We need the rear upright for a bench robot's welded steel frame. Take the top of the base rail as zero. The upright stands there, and the underside of the top rail is at 800 mm. Both rails are 50 mm square tube with 1.5 mm walls and close the upright's ends completely. A sloping strut further forward keeps the top from tilting.

Each upright carries about 60 N downward and 60 N fore and aft at its top. The top should move no more than 0.2 mm under that. On one of the two, cables are stuck to the flat rear face, and the end of a level socket shelf, 3 mm thick and 40 mm wide, is welded to the middle of the inner face with its top at 61 mm. The robot stands indoors, and the whole frame is coated after welding. Quantity: 20 a year, two per robot.

The post is a plain length of 50 × 50 × 1.5 mm S235 tube, sawn square at 0 and 800 mm. The same section as the rails brings all faces flush and puts equal walls together at the welds.

Taking both ends as held against tilting, 60 N at the top bends it by 60 N × 800 mm / 2 = 24 N m, about 5 MPa. The top moves FL³/12EI = 0.11 mm, which leaves some of the 0.2 mm for give at the joints. The flat faces take the stick-on cable clips.

Because the rails close both ends, air heated by the last weld would blow through the molten seam. A 4 mm vent, drilled through one wall 80 mm above the foot, lets it out. On the inner face the socket shelf's end covers 58 to 61 mm. A vent at 60 mm would span 58 to 62 mm there: the shelf's weld would close it, and the hot air would blow through that seam. The height of 80 mm leaves 17 mm between the vent's edge and the shelf. Nothing else needs machining.

The part in CadQuery (millimetres):

```python
"""Post."""

import cadquery as cq

TUBE, TUBE_R = 50, 3
WALL = 1.5
POST = 800
VENT_D, VENT_AT = 4, 80  # lets the air out while a closed tube is welded; above the socket shelf, whose top is at 61


def rounded_bar(width, height, radius, length):
    return cq.Workplane("YZ").rect(width, height).extrude(length).edges("|X").fillet(radius)


def sawn_tube(width, height, length):
    """Tube along X, sawn square at both ends."""
    bore = rounded_bar(width - 2 * WALL, height - 2 * WALL, TUBE_R - WALL, length)
    return rounded_bar(width, height, TUBE_R, length).cut(bore)


post = (
    sawn_tube(TUBE, TUBE, POST)
    .copyWorkplane(cq.Workplane("XY", origin=(VENT_AT, 0, TUBE / 2)))
    .circle(VENT_D / 2)
    .cutBlind(-WALL)
)

result = post
```
